We need a plain side wall, 20,000 a year, for a portable power station whose base and cover are drawn together by bolts with the wall between them. Take the case's middle at ground level as datum. The base's rim is at height 46 and the cover's at 249, both with their outer face 134 mm out, 3 mm thick and with 40 mm corners. Ribs in the base, 1.4 thick, stand inside the rim up to height 50, at 0, 70 and 140 to each end. Ribs in the cover, at the same places, come down to height 249.5 with their outer ends 128.2 out, and stop the wall's top edge from moving in. Above its rim the cover's side leans in, by 0.9 mm in the first 4. The end panels' visible edges are 124 out and their faces 206 from the middle; behind those edges a lip reaches 127 out, with its back at 194.5. From height 227.5 up the visible edges curve in on a 36 mm radius, and above 237 the faces lean out by 26 degrees. A steel shelf has an upturned edge 280 long, 114 out, between heights 188 and 197. The wall must take knocks in a van without bending in onto the wiring.

Base and cover already clamp this wall, so it needs no screws, only edges that cannot slip in or out. It is a 3 mm moulding in flame-retardant PC-ABS, drawn sideways from the mould, and it wraps round both corners to meet the end panels.

Tongues about 1.6 mm thick reach 4.5 mm down inside the base and 4 mm up inside the cover. They stop at 176 mm from the middle, before the corners start to curve. Notches 2.8 mm wide let the base's ribs through.

An upright rib at each end stands 0.4 mm behind the end panel's lip and keeps it from being pushed in.

A panel 203 mm high would bend under a knock. One long rib at height 191.5 therefore reaches in to 114.5, half a millimetre from the steel shelf, and the shelf takes the blow.

The part in CadQuery (millimetres):

```python
"""Left wall."""

import math
import cadquery as cq

HALF_W, TIP, ROUND = 134, 220, 40  # half width, half length, radius of the corners
LOW_SEAM, HIGH_SEAM = 46, 249
FLAT_Y = TIP - ROUND
WALL, RIB, TONGUE, PLAY = 3, 1.4, 1.6, 0.2
FACE, KNEE, LEAN = 206, 237, 26  # the end faces lean out above the knee
PANEL_X, PANEL_LOW, PANEL_TOP, PANEL_R, ARCH_R = 124, 15, 263.5, 30, 36
PANEL_BACK = 194.5
RIBS_Y = (-140, -70, 0, 70, 140)
GRIP_SEAM = 231
DECK_Z = 188
DECK_X = 114


def tan(degrees):
    return math.tan(math.radians(degrees))


def block(x0, x1, y0, y1, z0, z1):
    return cq.Workplane("XY", origin=(x0, y0, z0)).box(x1 - x0, y1 - y0, z1 - z0, centered=False)


def body(inset):
    """The case between the seams."""
    return (
        cq.Workplane("XY", origin=(0, 0, LOW_SEAM))
        .rect(2 * (HALF_W - inset), 2 * (TIP - inset))
        .extrude(HIGH_SEAM - LOW_SEAM)
        .edges("|Z")
        .fillet(ROUND - inset)
    )


def between_faces():
    """What lies between the two end faces."""
    top_y = FACE + 80 * tan(LEAN)
    return (
        cq.Workplane("YZ")
        .polyline([(-FACE, 0), (FACE, 0), (FACE, KNEE), (top_y, KNEE + 80), (-top_y, KNEE + 80), (-FACE, KNEE)])
        .close()
        .extrude(HALF_W + 60)
        .edges("|X")
        .filter(lambda e: abs(e.Center().z - KNEE) < 1)
        .fillet(20)
    )


def panel_outline():
    """The opening that the front panel and its grip fill."""
    return (
        cq.Workplane("XZ", origin=(0, -PANEL_BACK, (PANEL_LOW + PANEL_TOP) / 2))
        .rect(2 * PANEL_X, PANEL_TOP - PANEL_LOW)
        .extrude(90)
        .edges("|Y and <Z")
        .fillet(PANEL_R)
        .edges("|Y and >Z")
        .fillet(ARCH_R)
    )


def make_left_wall():
    """Plain, and drawn on the right"""
    inner = HALF_W - WALL
    wall = body(0).cut(body(WALL))

    # ribs behind the panels' tongues
    rib = PANEL_BACK - 2 * PLAY
    panel_rib = (
        cq.Workplane("XY", origin=(0, 0, LOW_SEAM))
        .polyline([(122, rib), (122, rib - 2), (130, rib - 2.15), (130, rib + 0.15)])
        .close()
        .extrude(GRIP_SEAM - LOW_SEAM)
    )
    wall = wall.union(panel_rib).union(panel_rib.mirror("XZ"))

    wall = wall.intersect(block(100, HALF_W + 1, -TIP, TIP, LOW_SEAM, HIGH_SEAM))
    wall = wall.intersect(between_faces())
    panel = panel_outline()
    wall = wall.cut(panel).cut(panel.mirror("XZ"))

    # tongues inside the base and the cover
    back = inner - PLAY - TONGUE
    low_tongue = [
        (inner, LOW_SEAM),
        (inner, LOW_SEAM + 4),
        (back, LOW_SEAM + 2),
        (back, LOW_SEAM - 4.5),
        (inner - 0.5, LOW_SEAM - 4.5),
        (inner - PLAY, LOW_SEAM),
    ]
    high_tongue = [
        (inner, HIGH_SEAM - 4),
        (inner, HIGH_SEAM),
        (inner - PLAY, HIGH_SEAM),
        (inner - 1.1, HIGH_SEAM + 4),
        (back - 0.8, HIGH_SEAM + 4),
        (back - 0.1, HIGH_SEAM - 2),
    ]
    for points in (low_tongue, high_tongue):
        tongue = cq.Workplane("XZ", origin=(0, FLAT_Y - 4, 0)).polyline(points).close().extrude(2 * (FLAT_Y - 4))
        wall = wall.union(tongue)

    for y in RIBS_Y:  # for the base's ribs
        wall = wall.cut(block(back - 1, inner, y - RIB, y + RIB, 0, LOW_SEAM + 5))

    # a knock pushes it against the deck
    height = inner - DECK_X
    grow = height * tan(0.6)
    long, wide = 276 + 2 * grow, RIB + 2 * grow
    middle = cq.Plane(origin=(DECK_X + 0.5 + height / 2, 0, DECK_Z + 3.5), xDir=(0, 1, 0), normal=(0, 0, 1))
    deck_rib = cq.Workplane(middle).wedge(long, height, wide, grow, grow, long - grow, wide - grow)
    return wall.union(deck_rib)


result = make_left_wall()
```
